- One of four rotors that lift an indoor quadcopter of 30 g. This one turns anticlockwise, seen from above.
- Datum: top face of the motor, on its axis.
- The motor's shaft is 0.8 mm thick and stands 5 mm out. The housing round it rises 1 mm, with an opening of 5 mm. Nearby parts of the craft reach 1 mm.
- Nearest body wall in flight: 22 mm from the axis. Ceiling: 10 mm.
- Lift: 7.5 g in a hover and 10 g or more at full throttle, from a motor rated at 0.3 mN·m, 0.5 at peak. Speed up to 38,000 rpm.
- It strikes walls and furniture. Users push a new one on by hand.
- Two per craft, so 400,000 a year.

Lift for little torque asks for a large disc. At 38 mm across, the blades pass the body wall with 3 mm to spare. Two blades with a chord of about 5 mm and 6% camber should lift 7.5 g at 27,000 rpm for 0.25 mN·m. At full throttle I expect 11 g for 0.38, under the motor's peak. Both are to be tested.

PA6 bends in a crash where a brittle plastic would snap. The blades are 0.6 mm thick near the hub and 0.35 at the tip, with blunt 0.3 mm edges so that the mould fills. Their angle falls from 20° at 6 mm radius to 17° at 15.

The hub is 3.4 mm across and turns inside the housing's opening. Its bore has three flats, each 0.04 mm inside the shaft's surface, which crush over 3.6 mm as it is pushed on. The shaft's tip stops on the bore's end and so sets the height.

The model, in build123d:

```python
"""Propeller A. z = 0 lies 25 mm under the motor's top face."""

from functools import cache
from math import radians, tan
from build123d import *

DRAFT = 1
MOTOR_LENGTH = 15
MOTOR_Z = 10
SHAFT_D, SHAFT_OUT, SHAFT_GRIP = 0.8, 5, 0.08
HUB_R, HUB_Z0, HUB_Z1, HUB_ROUND, HUB_WAIST = 1.7, 25.6, 31.8, 1.2, 28
DIMPLE_R, DIMPLE_DEPTH = 0.45, 0.2
BORE_R, BORE_MOUTH, BORE_LEAD = 0.48, 0.75, 0.8
BLADE_CAMBER = 0.07  # of the chord's level width, measured upright
BLADE_LAND = 0.3  # blunt edges, and the thinnest blade that the mould fills
BLADE = [  # radius, leading edge y and z, trailing edge y and z, thickness measured upright
    (0.8, 1.0, 29.9, -1.1, 28.6, 0.65),
    (3, 1.7, 29.95, -1.9, 28.4, 0.65),
    (6, 2.2, 30, -2.4, 28.3, 0.65),
    (9, 2.4, 30, -2.45, 28.3, 0.65),
    (12, 2.4, 30, -2.3, 28.45, 0.6),
    (15, 2.2, 29.95, -1.8, 28.75, 0.6),
    (17, 1.85, 29.9, -1.2, 29.05, 0.55),
    (18.2, 1.35, 29.8, -0.6, 29.3, 0.5),
    (18.8, 0.9, 29.7, -0.1, 29.45, 0.4),
    (19, 0.65, 29.65, 0.15, 29.55, 0.35),
]
ON_FLOOR = (Align.CENTER, Align.CENTER, Align.MIN)


def slope(angle):
    return tan(radians(angle))


def level(z):
    return Plane.XY.offset(z)


def nearest(sketch, x, y):
    return sketch.vertices().sort_by_distance((x, y, 0))[0]


@cache
def propeller():
    """Turns anticlockwise, seen from above. At 27000 rpm and 0.25 mN m it lifts 7.5 g; at full throttle on a half-spent cell,
    33000 rpm and 0.38 mN m, 11 g."""
    foot = HUB_R - (HUB_WAIST - HUB_Z0) * slope(DRAFT)
    with BuildPart() as screw:
        with BuildSketch(Plane.XZ) as section:
            Polygon((0, HUB_Z0), (foot, HUB_Z0), (HUB_R, HUB_WAIST), (HUB_R, HUB_Z1), (DIMPLE_R, HUB_Z1),
                    (DIMPLE_R - 0.1, HUB_Z1 - DIMPLE_DEPTH), (0, HUB_Z1 - DIMPLE_DEPTH), align=None)
            fillet(nearest(section, HUB_R, HUB_Z1), HUB_ROUND)
        revolve()
        for radius, y0, z0, y1, z1, thick in BLADE:
            lead, trail, land = Vector(y0, z0), Vector(y1, z1), Vector(0, BLADE_LAND / 2)
            with BuildSketch(Plane.YZ.offset(radius)):
                with BuildLine():
                    for side in (1, -1):
                        Spline(lead + side * land, (lead + trail) / 2 + (0, side * thick / 2 + BLADE_CAMBER * (y0 - y1)), trail + side * land)
                    for edge in (lead, trail):
                        Line(edge + land, edge - land)
                make_face()
        add(loft().rotate(Axis.Z, 180))

        # Three flats in the bore crush on the shaft, whose tip stops on the bore's end
        with BuildSketch(level(HUB_Z0)):
            Circle(BORE_R)
            RegularPolygon((SHAFT_D - SHAFT_GRIP) / 2, 3, major_radius=False, mode=Mode.INTERSECT)
        extrude(amount=MOTOR_Z + MOTOR_LENGTH + SHAFT_OUT - HUB_Z0, mode=Mode.SUBTRACT)
        with Locations((0, 0, HUB_Z0)):
            Cone(BORE_MOUTH, SHAFT_D / 2 - SHAFT_GRIP, BORE_LEAD, align=ON_FLOOR, mode=Mode.SUBTRACT)
    return screw.part


result = propeller()
```
